A magnet ring on the rear end of a motor shaft tells a robot joint its angle. This part carries the ring at up to 4,950 rpm. Positions in mm, rearward from the shaft's end face.

- Shaft: Ø22.17 round for the last 1.9, bore Ø16.25; four M1.6 threads on Ø19.2 at 90° spacing, 3.2 deep. Screws are steel, M1.6 × 4 with heads Ø3 × 1.6.
- Magnet ring: 22.4 × 34.5 × 1, bonded, front face at 2.1 ±0.02, on the shaft's axis.
- Sensor chips begin at 3.4; nothing may stand beyond the magnet's rear face at 3.1.
- Fixed housing round it: bore Ø28.5 from −0.8 to 0.7, then Ø37.
- Brake disc ahead ends at −2.55; the brake's fixed end plate, bore Ø29, ends at −1.35.
- A Ø15.54 tube passes through at another speed.

The hub must not disturb the magnet's field. 1,000 a year.

The magnet's field must stay undisturbed, so the hub is non-magnetic aluminium 6061-T6, turned from bar in two set-ups and then drilled.

A Ø22.2 bore, 1.8 deep, centres it on the shaft with 0.03 play. The Ø27 skirt round that bore clears the housing by 0.75 all round. Behind it, a 1.5 mm floor takes the four screws, which leaves them 2.5 mm in the shaft's threads. Their heads sink into a Ø22.4 recess inside the magnet and end level with it at 3.1, short of the sensor. There they stand only 0.1 mm from the magnet's bore, where steel heads would distort its field: the steel screws must be changed for A4 stainless ones of the same size before the hub is fitted.

The flange is Ø36 and 1 mm thick under the magnet. Its Ø34.55 pocket leaves 0.05 for adhesive. The pocket's rim is 0.8 high and the ring 1 mm, so the magnet, not the metal, is nearest the chips. The 16.25 mm bore continues the shaft's, clear of the tube.

The part in build123d (millimetres):

```python
"""Encoder hub, drawn about the z axis. z runs rearward, and the shaft's end face is at z = 60.6."""

import math
from build123d import *

EDGE = 0.3
SMALL_EDGE = 0.2
GLUE_PLAY = 0.05
CLEARANCE = {1.6: 1.8, 2: 2.2, 2.5: 2.7, 3: 3.5}
SHAFT_END_Z = 60.6
SHAFT_BORE = 16.25
HUB_PILOT_D = 22.2
SHAFT_PCD, SHAFT_ANGLES = 19.2, range(45, 360, 90)                         # the four M1.6 screws into the shaft's end
HUB_Z, HUB_FLANGE_Z, MAGNET_Z, HUB_END_Z = 58.8, 61.7, 62.7, 63.5
HUB_D, HUB_SKIRT_D, HUB_SCREW_Z = 36, 27, 62.1
MAGNET = (22.4, 34.5, 1)                                                   # bore, outside, thickness


def circle_of(pcd, angles, z=0):
    """Places on a bolt circle, each turned with its angle."""
    return [Rot(0, 0, a) * Pos(pcd / 2, 0, z) for a in angles]


def section(outside, inside):
    """A turned piece's outside and inside, each from front to rear, as (diameter, z); a third number chamfers that corner."""
    corners, sides = outside + inside[::-1], ([], [])
    for k, (d, z, *chamfer) in enumerate(corners):
        points = [(d, z)]
        if chamfer:
            points = []
            for d1, z1, *_ in (corners[k - 1], corners[(k + 1) % len(corners)]):
                share = chamfer[0] / math.hypot((d1 - d) / 2, z1 - z)
                points.append((d + (d1 - d) * share, z + (z1 - z) * share))
        sides[k >= len(outside)].extend(points)
    return sides[0], sides[1][::-1]


def half(outside, inside):
    """The half section to revolve."""
    out, bore = section(outside, inside)
    with BuildSketch(Plane.XZ) as sketch:
        Polygon(*[(d / 2, z) for d, z in out[::-1] + bore][::-1], align=None)
    return sketch.sketch


HUB = ([(HUB_SKIRT_D, HUB_Z, SMALL_EDGE), (HUB_SKIRT_D, HUB_FLANGE_Z), (HUB_D, HUB_FLANGE_Z), (HUB_D, HUB_END_Z)],
       [(HUB_PILOT_D, HUB_Z, SMALL_EDGE), (HUB_PILOT_D, SHAFT_END_Z), (SHAFT_BORE, SHAFT_END_Z), (SHAFT_BORE, HUB_SCREW_Z),
        (MAGNET[0], HUB_SCREW_Z), (MAGNET[0], MAGNET_Z), (MAGNET[1] + GLUE_PLAY, MAGNET_Z), (MAGNET[1] + GLUE_PLAY, HUB_END_Z, EDGE)])

with BuildPart() as hub:
    revolve(half(*HUB), Axis.Z)
    with Locations(*circle_of(SHAFT_PCD, SHAFT_ANGLES, HUB_SCREW_Z)):
        Hole(CLEARANCE[1.6] / 2)

result = hub.part
```
